- Job: tie the two heating pipes of a greenhouse rail track together so that they can't turn, and hold the magnet that tells a passing tug to slow down.
- Pipes: 51 mm outside, 550 mm between centres. Datum: the plane of their undersides, midway between them.
- Magnet: 32 mm pot, 18 mm high, 95 g, with an M8 × 15 stud pointing down. Its axis lies 30 mm to one side of the middle; at the other end of the row it lies 30 mm to the other side.
- The tug's switch passes 31.5 mm above the datum and senses to 25 mm.
- Castors pass 4.5 mm above the datum, so only the magnet may rise above it.
- A boot may land on it: 1,000 N.
- Damp, warm air. 40 a year.

The castors leave no room between the pipes, so the tie goes underneath and is welded to both. I saw it from 30 × 30 × 2 box tube, 580 mm long, which runs 15 mm past each pipe's lowest line and leaves room for the weld.

A boot in the middle gives 1,000 × 550 / 4 = 138 N m, about 100 MPa at the magnet's hole, so 2 mm of wall is enough. That wall is too thin to tap for M8, so one 11 mm hole in the top face takes a blind rivet nut. With the nut's 1.5 mm head, the magnet's top comes 19.5 mm above the datum, 12 mm from the switch.

The hole lies 30 mm off the middle. Turned end for end, the same piece serves the other end of the row. Paint after welding keeps the damp off the outside only: the sawn ends are open and the bore stays bare. Each end needs a push-in plug for 30 × 30 × 2 tube, fitted after painting.

The model, in FreeCAD:

```python
"""Row marker. It lies along z with its middle at the origin; +y is up, and the pipes' undersides lie at y = 15."""

import FreeCAD as App
import Part
from FreeCAD import Vector

FORE = Vector(0, -1, 0)
RIVET_NUTS = {5: (7, 10, 5.6, 3, 4.3, 9.8), 8: (11, 16, 9, 2, 3.9, 11.9)}  # hole, head, neck; depths as set of wall, fold and thread
MARKER_TUBE, MARKER_L, MARKER_X = (30, 30, 2), 580, 30  # two ties under the pipes keep them from turning, and carry a magnet each


def rounded_bar(w, h, length, radius):
    """Bar along z, centred, with its long edges rounded."""
    bar = Part.makeBox(w, h, length, Vector(-w / 2, -h / 2, -length / 2))
    return bar.makeFillet(radius, [e for e in bar.Edges if e.BoundBox.ZLength > length / 2])


def tube(size, length, holes=()):
    """Box tube along z, centred. holes: (point, way, diameter, depth)."""
    w, h, wall = size
    piece = rounded_bar(w, h, length, 2 * wall)
    piece = piece.cut(rounded_bar(w - 2 * wall, h - 2 * wall, length, wall))
    for point, way, d, depth in holes:
        piece = piece.cut(Part.makeCylinder(d / 2, depth, point, way))
    return piece


MARKER_HOLE = [(Vector(0, MARKER_TUBE[1] / 2, MARKER_X), FORE, RIVET_NUTS[8][0], 6)]

result = tube(MARKER_TUBE, MARKER_L, MARKER_HOLE)
Part.show(result)
```
